- Floor of a bench-top liquid chiller that weighs about 30 kg full.
- Datum: middle of the floor's underside; x to the right seen from the rear, y forward, in mm.
- Feet: M4 at x ±76, y ±215.
- Compressor, 9 kg: M6 at x -47 and 23, y -170 and 0.
- Side panels, whose lips lie under the floor: M4 at x ±94, y -205, -175, 155 and 212. Removable grilles: the same x, y -110 and 90. All are screwed from below, the grilles with the cabinet closed.
- Shelf posts: M4 at (±68.5, -188). Fan bracket, which with them carries the shelf and the full tank: (±28, 39). Condenser: x ±84.5, y 171 and 193.
- A 10 mm drip tube passes at (-62, -231). Earth tab at (-60, 45) on bare metal, tube clip at (58, -108), cord tie at (-20, -207).
- Room between the walls: 209.6 × 485.6, corners of radius 10.8.
- Indoors, occasional drips; 1,000 a year.

The floor carries the machine between feet 430 mm apart and gives the lower parts their fixing points. It is 1.5 mm DC01 steel, punched, folded and powder coated against drips.

- **Flanges.** Half of the compressor's 90 N stands at mid-span. Flat sheet would sag 45 × 430³/(48 × 210,000 × 58) = 6 mm. A 20 mm flange along each long side raises the second moment from 58 to about 6,300 mm⁴, and the sag falls below 0.1 mm. The fan bracket brings part of the shelf's load down near mid-span too, but even the whole machine's 300 N there would bend the flanged floor, as a beam, only 300 × 430³/(48 × 210,000 × 6,300) = 0.4 mm. Between the flanges the sheet itself, with a plate stiffness of 65,000 N·mm, dips more: 0.017 × 300 × 208²/65,000 = 3.4 mm under the same 300 N, and about 1 mm under the bracket's real share, roughly a third of that.
- **Outline.** At 208 × 484 mm it leaves 0.8 mm to each wall for bend errors and paint. The corners are notched 10 × 10 mm, since square ones would strike the walls' rounded corners.
- **Threads.** Feet, sides and grilles are screwed from below, the grilles when nobody can hold a nut inside. Their sixteen holes are 5.4 mm, for clinch nuts.
- **Other holes.** Posts, compressor and earth tab get clinched studs; the earth tab's seat is masked from the powder, so that the tab lies on bare metal. Fan bracket, condenser and tube clip get 5 mm clearance holes.

The model, in OpenSCAD:

```openscad
// Base. The floor's underside, the brief's datum, lies at z = 20, the height of the feet.

$fn = 96;

BOTH = [-1, 1];
WIDTH = 212;
DEPTH = 488;
CORNER_R = 12;
FOOT_H = 20;
FOOT_X = 76;
FOOT_Y = 215;
HATCH_Y = -10;
SHEET = 1.2;
BASE_T = 1.5;
TRAY_H = 20;
// fixings from below
LIP_SCREW_X = 94;
SIDE_SCREW_Y = [-205, -175, 155, 212];
HATCH_PIN_Y = 100;
CLINCH = 5.4;  // clinch nuts' hole
CLEAR = 5;
HOLE_PLAY = 0.5;
BEND_PLAY = 0.8;  // room for two bends of +-0.3 and their paint
SHELF_W = 160;
POST_Y = -188;
FOOT_HOLE = 11.5;
DRIP_AT = [-62, -231];
DRIP_D = 10;
SIDE_X = WIDTH / 2;
END_Y = DEPTH / 2;
COMPRESSOR_AT = [-12, -85];
MOUNTS = [70, 170];
MOUNT_D = 6;
PLATE_STUD_X = 84.5;
PLATE_SCREW_Y = [171, 193];
MOTOR_BACK_Y = 57;
BRACKET_SCREW = [28, -18];
TIE_HOLE_D = 4;
STUD_HOLE_D = 4;
FEET = [for (i = BOTH, j = BOTH) [i * FOOT_X, j * FOOT_Y]];
MOUNT_AT = [for (j = BOTH, i = BOTH) COMPRESSOR_AT + [i * MOUNTS[0] / 2, j * MOUNTS[1] / 2]];
SIDE_SCREWS = [for (i = BOTH, y = SIDE_SCREW_Y) [i * LIP_SCREW_X, y]];
GRILLE_SCREWS = [for (i = BOTH, j = BOTH) [i * LIP_SCREW_X, HATCH_Y + j * HATCH_PIN_Y]];
CONDENSER_SCREWS = [for (i = BOTH, y = PLATE_SCREW_Y) [i * PLATE_STUD_X, y]];
BRACKET_SCREWS = [for (i = BOTH) [i * BRACKET_SCREW[0], MOTOR_BACK_Y + BRACKET_SCREW[1]]];
POST_STUDS = [for (i = BOTH) [i * (SHELF_W / 2 - FOOT_HOLE), POST_Y]];
FLOOR_TIE = [-20, -207];
EARTH = [-60, 45];
CLIP_INSET = 60;
FLOOR_RUN = [[78, 110], [52, -168]];
LIQUID_RUN = (FLOOR_RUN[0] - FLOOR_RUN[1]) / norm(FLOOR_RUN[0] - FLOOR_RUN[1]);
CLIP = FLOOR_RUN[1] + LIQUID_RUN * CLIP_INSET;

half_w = SIDE_X - SHEET - BEND_PLAY;
half_l = END_Y - SHEET - BEND_PLAY;
eps = 0.01;

// Rectangle that stands on the x axis, with its two lower corners rounded.
module trough(w, h, r) {
    hull() {
        for (i = BOTH)
            translate([i * (w / 2 - r), r]) circle(r);
        translate([-w / 2, r]) square([w, h - r]);
    }
}

// Floor and its two side flanges, bent from one sheet.
module tray(w, length, height, t, r) {
    rotate([90, 0, 0])
        linear_extrude(length, center = true)
            difference() {
                trough(w, height, r + t);
                translate([0, t]) trough(w - 2 * t, height, r);
            }
}

// Holes through the floor at the points.
module pierce(points, d) {
    for (p = points)
        translate([p[0], p[1], FOOT_H - eps])
            cylinder(d = d, h = BASE_T + 2 * eps);
}

difference() {
    union() {
        translate([0, 0, FOOT_H])
            tray(2 * half_w, DEPTH - 2 * CORNER_R, TRAY_H, BASE_T, BASE_T);
        translate([-(SIDE_X - CORNER_R), -half_l, FOOT_H])
            cube([WIDTH - 2 * CORNER_R, 2 * half_l, BASE_T]);
    }
    pierce(concat(FEET, SIDE_SCREWS, GRILLE_SCREWS), CLINCH);
    pierce(concat(BRACKET_SCREWS, CONDENSER_SCREWS, [CLIP]), CLEAR);
    pierce(concat(POST_STUDS, [EARTH]), STUD_HOLE_D);
    pierce([DRIP_AT], DRIP_D + HOLE_PLAY);
    pierce(MOUNT_AT, MOUNT_D);
    pierce([FLOOR_TIE], TIE_HOLE_D);
}
```
